The screen mast of our robot has a bare steel spine; this part gives it its outside. It carries nothing but itself, a lamp and a camera module, though people will lean on it.

Datum: x from the centreline, y forward from the spine's back face, z from the deck it stands on. The spine is two 40 mm square tubes at x ±94, with M4 threads in their backs at z 48, 293, 538 and 783. The shell goes on from above. Cables are laid afterwards, from behind, between the tubes; a separate cover closes that side.

At z 810 the head's neck begins: 272 by 68 mm, corner radius 22, back face at y −1.5. The camera module slides down into the front from above. It is 166 wide, reaches down to z 597 with 20 mm corners, and grips this part's edge 3 mm deep in a 2.2 mm groove. An M12 lamp sits at z 45. 150 a year.

The neck sets the section: 272 by 68 with 22 mm corners, so the two run on without a step. I bend it from 1.5 mm DC01 in a press brake, the back corners first, with a radius punch cranked to clear the back flanges, and paint it white. That thickness fits the module's 2.2 groove with paint on, and brings the back flanges flat against the tubes, whose faces are 1.5 in from the neck's.

The back stays open for 160 mm, between x ±80, for laying the cables. Beside it a flange lies behind each tube, with four 5.5 holes. The cover's M4 screws pass through them into the tubes and clamp shell and cover together, so a person's weight goes into the spine.

The front is cut out from z 600 to the top, 160 wide with 17 mm corners: the module's outline less the 3 mm that it grips. The cut is open upwards, so the module slides in. A 12.3 hole takes the lamp. The height is 810, from deck to neck.

The model, in CadQuery:

```python
"""Mast shell. Here z = 452 is the deck, and y runs backward, with the spine's back face at y = -479.5."""

import cadquery as cq

DECK_Z = 446
DECK_T = 6
DECK_TOP = DECK_Z + DECK_T
MAST_W, MAST_D, MAST_R, MAST_T, MAST_FRONT, MAST_TOP = 272, 68, 22, 1.5, -546, 1262
MAST_BACK = MAST_FRONT + MAST_D
LAMP_Z = 497
TUBE_X = 94
COVER_SCREWS_Z = (500, 745, 990, 1235)
MODULE_W = 166
MODULE_Z = 1049
MODULE_R = 20
MODULE_LIP = 3


def paired(spots):
    return [(side * x, y) for side in (1, -1) for x, y in spots]


def across(y):
    return cq.Workplane("XZ", origin=(0, y, 0))


COVER_SCREWS = paired([(TUBE_X, z) for z in COVER_SCREWS_Z])


def module_plan(inset, top):
    """The grey module seen from the front, so much smaller at its sides and foot."""
    foot = MODULE_Z + inset
    return (
        cq.Sketch()
        .push([(0, (foot + top) / 2)])
        .rect(MODULE_W - 2 * inset, top - foot)
        .reset()
        .vertices("<Y")
        .fillet(MODULE_R - inset)
        .reset()
    )


opening = TUBE_X - 14
height = MAST_TOP - DECK_TOP

mast = (
    cq.Workplane("XY", origin=(0, (MAST_FRONT + MAST_BACK) / 2, DECK_TOP))
    .rect(MAST_W, MAST_D)
    .extrude(height)
    .edges("|Z")
    .fillet(MAST_R)
    .faces("<Z or >Z")
    .shell(-MAST_T)
)

back_opening = (
    across(MAST_BACK)
    .center(0, DECK_TOP + height / 2)
    .rect(2 * opening, height)
    .extrude(3, both=True)
)
module_opening = across(MAST_FRONT).placeSketch(module_plan(MODULE_LIP, MAST_TOP)).extrude(3, both=True)
lamp_hole = across(MAST_FRONT).center(0, LAMP_Z).circle(12.3 / 2).extrude(3, both=True)
screw_holes = across(MAST_BACK).pushPoints(COVER_SCREWS).circle(5.5 / 2).extrude(3, both=True)

result = mast.cut(back_opening).cut(module_opening).cut(lamp_hole).cut(screw_holes)
```
